A motion sensor sits on a small box that pans on an upright stud. Design the box's bottom, which carries the head; 10 a year.

In mm from the stud's axis, x right, y back, z up from the underside:
- Stud 6 across. A platform clamps the underside; a 3 mm arm and lock nut press from above, and the arm starts 1.2 up.
- The cover drops over it. Its inside is 57.6 wide and runs from y = -18.8 to 48.8. Four M3 screws come through its sides at y = -7 and 37, z = 7.
- A cable gland with a 12 mm thread at (9, 35) grips the mains lead.
- A 3 mm pin will be welded on at (11.1, 9.3). It meets the arm and takes 170 N.
- An M4 earth stud will be welded on at (-17, 30).
- The cover must come off alone for wiring. Corrosive mist outside.

Pin and earth stud are to be welded on and the arm starts 1.2 mm up, which points to 1.2 mm steel sheet. It is laser cut and folded twice, and powder coated only after pin and earth stud are welded on. The earth stud is masked, since the coat would insulate its lug.

The base is a shallow channel, 57.1 mm wide and 67.2 long. That leaves 0.25 mm at each side and 0.2 at each end, so the coated cover slides over it without a wide gap for mist. The two lips turn up inside the cover and take its screws. They are 12 mm high: a pressed-in M3 nut, 6.3 mm across and centred at 7, then sits wholly on flat sheet above the bend. With the threads in the base, the cover lifts off while lead and pan stop stay in place.

The stud's hole is 6.3 mm, so the head turns freely but hardly shifts. The gland's hole is 12.3 mm. Both lie in the flat floor, where nut and gland can bear fully.

CAD program (CadQuery, mm):

```python
"""Sensor base."""

import cadquery as cq

SHEET = 1.2
SEAM = 0.2  # gap to the cover at each end
CLINCH = {3: (4.2, 6.3, 1.5), 4: (5.4, 7.9, 2.0), 5: (6.4, 8.7, 2.0)}  # self-clinching nuts: hole, body, height
GLAND_D = 12
STUD_D = 6
BOX_W = 60
BOX_D = 70
BOX_FRONT = -20
BOX_SCREW_Y, BOX_SCREW_Z, BOX_LIP, BOX_PLAY = (-7, 37), 7, 12, 0.25
LEAD_HOLE = (9, 35)
PAN_HOLE = STUD_D + 0.3


def trough(width, length, height, radius):
    """A block standing on z = 0, its two long bottom edges rounded."""
    return (
        cq.Workplane("XY")
        .box(width, length, height, centered=(True, True, False))
        .edges("|Y and <Z")
        .fillet(radius)
    )


x, length = BOX_W / 2 - SHEET - BOX_PLAY, BOX_D - 2 * (SHEET + SEAM)

base = (
    trough(2 * x, length, BOX_LIP, 2 * SHEET)
    .cut(trough(2 * (x - SHEET), length, BOX_LIP, SHEET).translate((0, 0, SHEET)))
    .translate((0, BOX_FRONT + BOX_D / 2, 0))
)
base = base.cut(cq.Workplane("XY").circle(PAN_HOLE / 2).extrude(SHEET))
base = base.cut(cq.Workplane("XY").center(*LEAD_HOLE).circle((GLAND_D + 0.3) / 2).extrude(SHEET))
base = base.cut(
    cq.Workplane("YZ")
    .pushPoints([(y, BOX_SCREW_Z) for y in BOX_SCREW_Y])
    .circle(CLINCH[3][0] / 2)
    .extrude(x, both=True)
)

result = base
```
